The roller motor of a harvester head sits inside a welded arm and reaches further outward than the arm's floor and roof. Needed is an outer side for the arm that protects the motor from trees and stiffens the box.

Distances are from the motor's level axis:
- the floor's upper face is 160 mm below and the roof's underside 165 mm above;
- floor and roof both end 95 mm outward;
- the motor is 230 mm across;
- front and rear walls leave 197 mm between them along the axis;
- a guard in front already reaches 256 mm outward, so anything within that adds no width.

All neighbours are welded structural steel. Standing trees knock against this side. Left and right arms should use the same part, 400 a year in all.

The motor reaches 115 mm out, 20 mm past floor and roof, so a flat side can't close this arm. I bend the side outward from one strip of S355, 6 mm thick and 197 mm wide.

The strip leaves the floor at 45° for 62 mm, runs upright for 206 mm, and returns to the roof at 45°. Two bends of 45° with a 16 mm inner radius are simple press work. The upright part's outer face is 133 mm from the axis and its inner face 127 mm, which leaves 12 mm to the motor for dents. It stays well inside the guard's 256 mm.

Both edges start 83 mm out, 12 mm inside the ends of floor and roof, so there is a ledge for a fillet weld. The sloping faces also turn a glancing tree aside. Top and bottom are alike, so the piece fits either arm.

CAD program (CadQuery, mm):

```python
"""Arm cover, as it lies in the right arm: x runs outward, y up, and z forward from the rear wall.

The motor's axis runs along z at x = 590, y = 750.
"""

import math
import cadquery as cq


def polar(radius, angle, centre=(0, 0)):
    return (centre[0] + radius * math.cos(math.radians(angle)), centre[1] + radius * math.sin(math.radians(angle)))


PLATE = 20
MID_PLATE = 15
SKIN = 8
ARM_FRONT = -270
ARM_BACK = -45
ARM_OUT = 685
ARM_BOTTOM_Z = 575
ARM_COVER_START = (ARM_OUT - 12, ARM_BOTTOM_Z + MID_PLATE)
ARM_COVER_HEADING = 45
ARM_COVER_STEPS = [62, (16, 45), 206, (16, 45), 62]
ARM_COVER_T = 6
ARM_COVER_HEIGHT = ARM_BACK - ARM_FRONT - PLATE - SKIN


def stations(start, heading, steps, t, offset=0):
    """Place at the start of a strip and after each step, offset into the metal from its right-hand face."""
    point = start
    found = [(point, heading)]
    for step in steps:
        if isinstance(step, tuple):
            radius = step[0] + t if step[1] > 0 else -step[0]
            point = polar(-radius, heading + step[1] + 90, polar(radius, heading + 90, point))
            heading += step[1]
        else:
            point = polar(step, heading, point)
        found.append((point, heading))
    return [polar(offset, heading + 90, point) for point, heading in found]


def course(outline, steps, points):
    """The lines and arcs along a strip."""
    for step, point in zip(steps, points):
        if isinstance(step, tuple):
            outline = outline.tangentArcPoint(point, relative=False)
        else:
            outline = outline.lineTo(*point)
    return outline


def strip_section(start, heading, steps, t):
    right = stations(start, heading, steps, t)
    left = stations(start, heading, steps, t, offset=t)
    outline = course(cq.Workplane("XY").moveTo(*right[0]), steps, right[1:])
    outline = outline.lineTo(*left[-1])
    return course(outline, steps[::-1], left[-2::-1]).close()


result = strip_section(ARM_COVER_START, ARM_COVER_HEADING, ARM_COVER_STEPS, ARM_COVER_T).extrude(ARM_COVER_HEIGHT)
```
